The two ABS shells round a delivery robot's base meet at an upright seam on each flank. This part joins them low down, inside.
- Both walls are 3 mm thick. From the seam, their inner faces lean inward by 1 degree, one toward the front and one toward the rear.
- The front shell comes off often, by sliding forward; the rear one keeps the part.
- An M3 countersunk screw, 10 mm long, enters from outside, 7 mm ahead of the seam and square to the front wall.
- It holds 70 N of forward pull.
- A tyre turns 16 mm inside the wall.
- The same part should fit left and right.

Quantity: 1,000 a year.

Since the rear shell keeps this part for good, I cement it there, and make it of ABS so that solvent welds it to the shell. It reaches 30 mm behind the seam and is 10 mm high: 300 mm² of joint for 70 N, or 0.23 MPa.

Ahead of the seam it laps 15 mm under the front wall. Its outer face is cut to both 1 degree leans, so it lies flat on each wall. The front end is bevelled by 1 mm, which guides the front shell on.

The block is 9 mm thick, enough for a 6 mm brass insert in a 4 mm hole, and clears the tyre by 7 mm. The hole runs right through, so the screw's tip and any displaced plastic have room.

It is milled from 10 mm sheet, with the outline in the sheet's plane and the hole at half thickness. Turned over, it fits the other side.

The model, in build123d:

```python
"""Seam block. Cemented into the rear half, it laps under the front one and takes the seam screw in an insert."""

from math import cos, radians, sin, tan
from build123d import *

WALL = 3  # of all ABS mouldings
DRAFT = 1
SEAM_Y = -12
SEAM_HALF_WIDTH = 226.5
SEAM_SCREW_Y, SEAM_SCREW_Z = -19, 38
SEAM_INSERT_HOLE = 4


def pin(point, way, d, length):
    return Solid.make_cylinder(d / 2, length, Plane(point, z_dir=way))


def skirt_x(y, inset=0):
    """Half the width of a base half at its own y."""
    return SEAM_HALF_WIDTH - inset + y * tan(radians(DRAFT))


def seam_screw(s):
    """Where a seam screw lies flush in the front half, and the way its head points."""
    y = SEAM_SCREW_Y - SEAM_Y
    return (s * skirt_x(y), y, SEAM_SCREW_Z), (s * cos(radians(DRAFT)), -sin(radians(DRAFT)), 0)


inner, (point, way) = skirt_x(0, WALL) - 9, seam_screw(1)
with BuildPart() as lap:
    with BuildSketch(Plane.XY.offset(-5)):
        Polygon((inner, -15), (skirt_x(-15, WALL) - 1, -15), (skirt_x(-13, WALL), -13), (skirt_x(0, WALL), 0), (skirt_x(-30, WALL), 30), (inner, 30), align=None)
    extrude(amount=10)
    add(pin((*point[:2], 0), -Vector(way), SEAM_INSERT_HOLE, 14), mode=Mode.SUBTRACT)

result = lap.part
```
